Two elevators, one on each side of an underwater vehicle's tail, move together on one cross shaft. Distances are from the centre line.
- A stainless sleeve of 12 mm bore, from −34 to 39 mm, carries the shaft. The shaft goes in from one side after everything else is mounted.
- A lever on the sleeve locks to the shaft by an M5 set screw at 35 mm.
- Fins: solid printed ASA, pushed on from both sides and reaching 195 mm out. Their sockets can be shaped to suit the shaft from 80 mm outward.
- Torque 6 N m at most, shared by the fins. They must neither slip nor come off.
- Salt water.
- Five vehicles a year, one shaft each.

Because the shaft has to pass right through the sleeve, nothing on it may stand out beyond 12 mm. Every feature is therefore cut inward from a plain stainless 316 bar, ground to 11.96 mm and 270 mm long.

Torque goes to each fin through a flat, 2 mm deep, from 80 mm out to the shaft's end at 135 mm. With 3 N m per fin on 55 mm of length, the plastic sees about 4 MPa on average. A pin alone would press much harder on a small hole in ASA.

The pins only keep the fins on. They are 3 mm, pressed into reamed cross holes at 100 mm on each side.

At 31 to 39 mm a third flat, 1 mm deep and square to the others, takes the lever's set screw. It sets the fins' angle to the lever, and any burr the screw raises stays below the bore.

CAD program (CadQuery, mm):

```python
"""Elevator stock."""

import cadquery as cq

PIN_GRIP = 0.03
SPINE = 50
STOCK_D = 12
STOCK_FLAT = 1
TILLER_Z = SPINE / 2 + 6
TILLER_T = 8
TILLER_MIDDLE = TILLER_Z + TILLER_T / 2
FIN_PIN_Z = 100
FIN_PIN = (3, 16)
STOCK_END = 135
FIN_FLAT_FROM = 80
FIN_FLAT = 2
STOCK_SHAFT = STOCK_D - 0.04
ELEVATOR_FLATS = (-1, [(FIN_FLAT_FROM, STOCK_END), (-STOCK_END, -FIN_FLAT_FROM)])  # the side that faces aft, and the stretches


def stock(side, stretches):
    part = (
        cq.Workplane("XY", origin=(0, 0, -STOCK_END))
        .circle(STOCK_SHAFT / 2)
        .extrude(2 * STOCK_END)
        .faces("<Z or >Z")
        .chamfer(0.5)
    )
    tiller_flat = cq.Workplane("XY").box(STOCK_D, STOCK_D, TILLER_T)
    part = part.cut(tiller_flat.translate((0, STOCK_FLAT - STOCK_D, TILLER_MIDDLE)))
    for start, end in stretches:
        fin_flat = cq.Workplane("XY").box(STOCK_D, STOCK_D, end - start, centered=(True, True, False))
        part = part.cut(fin_flat.translate((side * (STOCK_D - FIN_FLAT), 0, start)))
    pins = (
        cq.Workplane("XZ")
        .pushPoints([(0, FIN_PIN_Z), (0, -FIN_PIN_Z)])
        .circle((FIN_PIN[0] - PIN_GRIP) / 2)
        .extrude(STOCK_D, both=True)
    )
    return part.cut(pins)


result = stock(*ELEVATOR_FLATS)
```
